Half of a conductor that changes places with its neighbour inside a busbar stack. Datum: middle of the unit, x toward this bar's joint, y across the stack, z up.

- Along the housing, to x = 370, the bar is centred on y = −3.5. Insulated conductors lie at 7 mm pitch.
- Its other half lies at y = +3.5, 6 thick, above the line z = x + 8, up to z = 55 and as far as x = 43. The two are joined permanently.
- Another phase shares this bar's plane, below the line x + z = −8.
- A third phase crosses above z = 60, between x = ±52.
- A stop with a 45 degree end face through x = 67, z = 60 reaches down to z = 56.5 and must hold the bar lengthwise.
- At the joint: 6 x 120, centred on y = −8.5, tip at x = 456, last 50 free of insulation and copper plated. The empty slot is 5 wide.
- 800 A; 35 kA for 1 s; 690 V.
- 1,600 a year.

The joint fixes a 6 x 120 section. In aluminium 1350 that carries 800 A at 1.1 A/mm², so extruded flat is sawn, bent and milled.

The crossover end is milled at 45 degrees along x + z = 8. That leaves 11.3 mm square across to the phase in the same plane, with room for a weld bead along the edge. The tip reaches x = −43, an 86 mm lap with the other half. The narrowest cut, at the lap's edge, is about 380 mm², or 2.1 A/mm² over a short distance.

The top is cut down 5 mm to pass under the crossing phase. The cut ends in a 45 degree shoulder that meets the stop.

Near the joint the bar steps 5 mm sideways over 22 mm, with a 9 mm inside radius, 1.5 times its thickness. The tip tapers to 3 mm to enter the 5 mm slot. Edges are rounded to 1.5 mm so that an epoxy coat does not thin on them.

The part in build123d (millimetres):

```python
"""Inner bar."""

from build123d import *

PLAY = 0.2
BAR_T, BAR_H, BAR_R, EDGE_R = 6, 120, 9, 1.5
EPOXY, FILM, WRAP_X = 0.25, 0.25, 76
POLE_PITCH = 17
FAN_X = 378
FAN_END_X = 401
TIP_X = 456
OUTER_GAP = 8
OUTER_LAP = 104
INNER_GAP, INNER_LAP, RELIEF = 16, 86, 5  # the mitre gap leaves 4.3, before coating, between a 7 mm fillet weld and the other phase
CORNER_R, RELIEF_R = 2.5, 6
LEAD_L = 4
LEAD_T = 1.5
WRAP = EPOXY + FILM
STACK_PITCH = BAR_T + 2 * WRAP


def fan(inner):
    """Corners of a bar's middle line, from the crossover to its tip."""
    place, x = (-0.5, FAN_X + 1) if inner else (-1.5, FAN_X)
    return [(WRAP_X, place * STACK_PITCH), (x, place * STACK_PITCH), (FAN_END_X, place * POLE_PITCH), (TIP_X, place * POLE_PITCH)]


def leg(inner, grow=0):
    """Flat bar with rounded edges, fanned at the joint."""
    corners = fan(inner)
    with BuildPart() as bar:
        with BuildLine():
            FilletPolyline(*corners, radius=BAR_R + BAR_T / 2)
        with BuildSketch(Plane.YZ.offset(WRAP_X)), Locations((corners[0][1], 0)):
            RectangleRounded(BAR_T + 2 * grow, BAR_H + 2 * grow, EDGE_R + grow)
        sweep()
    return bar.part


def mitre(inner):
    """A bar's end in the crossover, cut at 45 degrees; the inner ones are relieved under the crossing phase"""
    h, tip, gap = BAR_H / 2, (INNER_LAP if inner else OUTER_LAP) / 2, (INNER_GAP if inner else OUTER_GAP) / 2
    root = (h + gap - RELIEF, h - RELIEF)
    top = [(h + gap, h), root, (-tip, h - RELIEF)] if inner else [(-tip, h)]
    with BuildSketch() as end:
        Polygon((-tip, tip + gap), (h + gap, -h), (WRAP_X, -h), (WRAP_X, h), *top, align=None)
        for corner in end.vertices().sort_by(Axis.X)[:-2]:
            fillet(end.vertices().sort_by_distance(corner)[0], RELIEF_R if corner.distance_to(root) < PLAY else CORNER_R)
    return end.sketch


inner = True

(_, stack_y), *_, (_, pole_y) = fan(inner)
with BuildPart() as bar:
    with BuildSketch(Plane.XZ.offset(-stack_y)):
        add(mitre(inner))
    extrude(amount=BAR_T / 2, both=True)
    fillet(bar.faces().filter_by(Plane.XZ).edges().group_by(Axis.X)[:-1], EDGE_R)
    add(leg(inner))
    with BuildSketch(Plane(origin=(TIP_X, pole_y, 0))):  # the tapered tip finds its slot
        Polygon((0, BAR_T / 2), (-LEAD_L, BAR_T / 2), (0, BAR_T / 2 - LEAD_T), align=None)
        mirror(about=Plane.XZ)
    extrude(amount=BAR_H, both=True, mode=Mode.SUBTRACT)

result = bar.part
```
